When a cleaning robot passes close to a wall or post, a roller at each end of its squeegee beam must touch first and roll along, pushing the beam aside with about 100 N. It turns about an upright shoulder screw, 10 mm in diameter and 30 mm long under a head 16 mm wide and 7 mm high, which stands on the beam's flat top 478 mm from the centre line. The beam's steel reaches out to 525 mm, where its end lies 24 mm ahead of the screw's axis; the rubber blades, 4 mm thick, reach 530 mm and may bend. Beside the robot's side guard there is room for a diameter of 120 mm. The roller runs wet and gritty, without grease. 600 a year.

Acetal runs on a steel pin without grease, takes up little water and does not mark walls, so the roller needs no bearing. It is turned from bar.

- **Diameter:** 115 mm brings the rim to 478 + 57.5 = 535.5 mm, 10.5 mm outside the beam's steel and 5.5 mm outside the rubber. Along a wall 100 mm would serve, but not at a post met from ahead: the steel's end lies √(47² + 24²) = 52.8 mm from the screw's axis, 2.8 mm outside such a rim, and would take the blow first, with the rubber trapped against it. At 115 mm the rim stands 57.5 - 52.8 = 4.7 mm outside the steel's end, more than the rubber's 4 mm, and keeps within the 120 mm beside the guard.
- **Bore:** 10.2 mm wide and 29.7 mm long, which leaves 0.3 mm of end play under the screw's head. At 100 N the bore sees 0.33 MPa.
- **Underside:** a hub 24 mm wide and 8 mm high carries the roller, so the rim turns clear of the beam and grit can fall out.
- **Top:** a recess of 56 mm diameter and 10.3 mm depth sinks the 7 mm head below the rim, where it cannot catch.
- **Rim:** 32 mm high, with 2 mm chamfers.

CAD program (CadQuery, mm):

```python
"""Tip roller."""

import cadquery as cq

TIP_ROLLER = (115, 40, 8, 56, 29.7)


def turned(profile):
    """A round piece about z from its (radius, z) corners."""
    return cq.Workplane("XZ").polyline(profile).close().revolve(360, (0, 0, 0), (0, 1, 0))


def tip_roller_profiles():
    d, height, hub, recess, length = TIP_ROLLER
    outside = [(12, 0), (12, hub), (d / 2 - 2, hub), (d / 2, hub + 2), (d / 2, height - 2), (d / 2 - 2, height)]
    return outside, [(5.1, 0), (5.1, length), (recess / 2, length), (recess / 2, height - 1), (recess / 2 + 1, height)]


outside, bore = tip_roller_profiles()

result = turned(outside + bore[::-1])
```
